Suspension links of a 240 kg test car pivot on pairs of these lugs, 36 to a car and 360 a year. A pair stands on a 25 mm steel tube and holds an M10 bolt parallel to it, 35 mm from the tube's axis. Between the two lugs, which are set 32.1 mm apart, a steel sleeve of 16 mm diameter and 32 mm length is clamped, and the link's eye, 30 mm across, turns on it. The worst pair takes 1.9 kN towards or away from the tube and 1.3 kN along the bolt; potholes put 1.2 kN square to both. Links are swapped in the workshop, and road spray reaches everything.

The thrust along the bolt bends the lug across its thin side, so it sets the thickness. The tube's surface is 22.5 mm from the bolt. With the pair sharing 1.3 kN, each lug sees 14.6 N m. Its saddle meets the tube over only 18 mm of arc, and 18 x 4.76 mm makes that about 215 MPa. One lug alone would yield, so the clamped sleeve has to tie the two together.

I cut it by laser from plate and weld it on. Its root is a saddle to the 25 mm tube, which sets the hole's distance from it. The lug can still slide along the tube and swing round it, so I weld each pair on a 32.1 mm spacer, in a fixture that holds its place and angle. The hole is drilled to 10.2 mm in a jig, since a bolted pivot wants a closer hole than the laser leaves, and 10 mm of steel stays round it.

The sleeve has only 0.1 mm of room between the lugs. A 0.8 mm chamfer along the nose and sides of the inner face leads it in.

The part in CadQuery (millimetres):

```python
"""Pivot lug."""

import cadquery as cq

RAIL = (25, 2)
LUG_T = 4.76
PIVOT_HOLE = 10.2
LUG_REACH, LUG_R, LUG_ROOT = 35, 15, 9.5
LEAD_IN = 0.8


def tube_lug(tube_d, reach, hole, half, root):
    """A lug that saddles a tube at the origin."""
    tube = cq.Workplane("XY").circle(tube_d / 2).extrude(LUG_T, both=True)
    return (
        cq.Workplane("XY")
        .workplane(offset=-LUG_T / 2)
        .moveTo(root, -half)
        .lineTo(reach, -half)
        .threePointArc((reach + half, 0), (reach, half))
        .lineTo(root, half)
        .close()
        .moveTo(reach, 0)
        .circle(hole / 2)
        .extrude(LUG_T)
        .cut(tube)
    )


blank = tube_lug(RAIL[0], LUG_REACH, PIVOT_HOLE, LUG_R, LUG_ROOT)

lug = blank.faces(">Z").edges("|X or >X").chamfer(LEAD_IN)

result = lug
```
